Four solar return leads meet in this piece and leave as one, 40 A in normal use and 60 A at worst. Measured in mm from the middle of its foot, with X along it and Z up, two twin ferrules for 2 x 4 mm² enter from one long side at X −10 and 0, and a 16 mm² ferrule 12 long enters from the right-hand end, all at Z 4.7. M5 screws come down from above at X −10, 0 and 10. It slides from the right into an insulating pocket 10.3 wide and 13.3 high at its tight end, whose blind end lies at X −15.6. The box is sealed, and 30,000 are needed a year.

Holding the wires sets the size here, far more than the current does. The bar is 31 x 10 x 13 mm. Its narrowest section, through the middle inlet and its screw, is about 49 mm², so even 60 A is only 1.2 A/mm².

The height goes into thread: 5.7 mm lies above the 5.2 mm inlets, seven turns of M5, and 4.8 mm above the 7 mm outlet, six turns. The outlet is bored 12 mm deep to take its whole ferrule, and leaves 1.5 mm of wall on each side. The point of its drill just breaks into the middle inlet, which does no harm, as both are at the same potential.

Free-cutting brass bar suits this: it is sawn to length, drilled and tapped in a jig, then nickel-plated. All holes are plain and enter from three faces, so no milling is needed.

CAD program (FreeCAD, mm):

```python
"""Negative bar."""

import FreeCAD as App
import Part
from FreeCAD import Vector

SCREW = 5
BAR_L = 31
BAR_W = 10
BAR_H = 13
BAR_PITCH = 10
BAR_BORE = 5.2
BAR_BORE_Z = 4.7
OUTLET_D = 7
OUTLET_DEEP = 12
BAR_SCREWS = [(i * BAR_PITCH, 0) for i in (-1, 0, 1)]

bar = Part.makeBox(BAR_L, BAR_W, BAR_H, Vector(-BAR_L / 2, -BAR_W / 2, 0))

for x, _ in BAR_SCREWS[:2]:
    bar = bar.cut(Part.makeCylinder(BAR_BORE / 2, BAR_W, Vector(x, -BAR_W / 2, BAR_BORE_Z), Vector(0, 1, 0)))

# outlet, with the drill's point
outlet_end = Vector(BAR_L / 2 - OUTLET_DEEP, 0, BAR_BORE_Z)
bar = bar.cut(Part.makeCylinder(OUTLET_D / 2, OUTLET_DEEP, outlet_end, Vector(1, 0, 0)))
bar = bar.cut(Part.makeCone(OUTLET_D / 2, 0, 0.3 * OUTLET_D, outlet_end, Vector(-1, 0, 0)))

for x, y in BAR_SCREWS:
    bar = bar.cut(Part.makeCylinder(SCREW / 2, BAR_H - BAR_BORE_Z, Vector(x, y, BAR_BORE_Z)))

result = bar.removeSplitter()
Part.show(result)
```
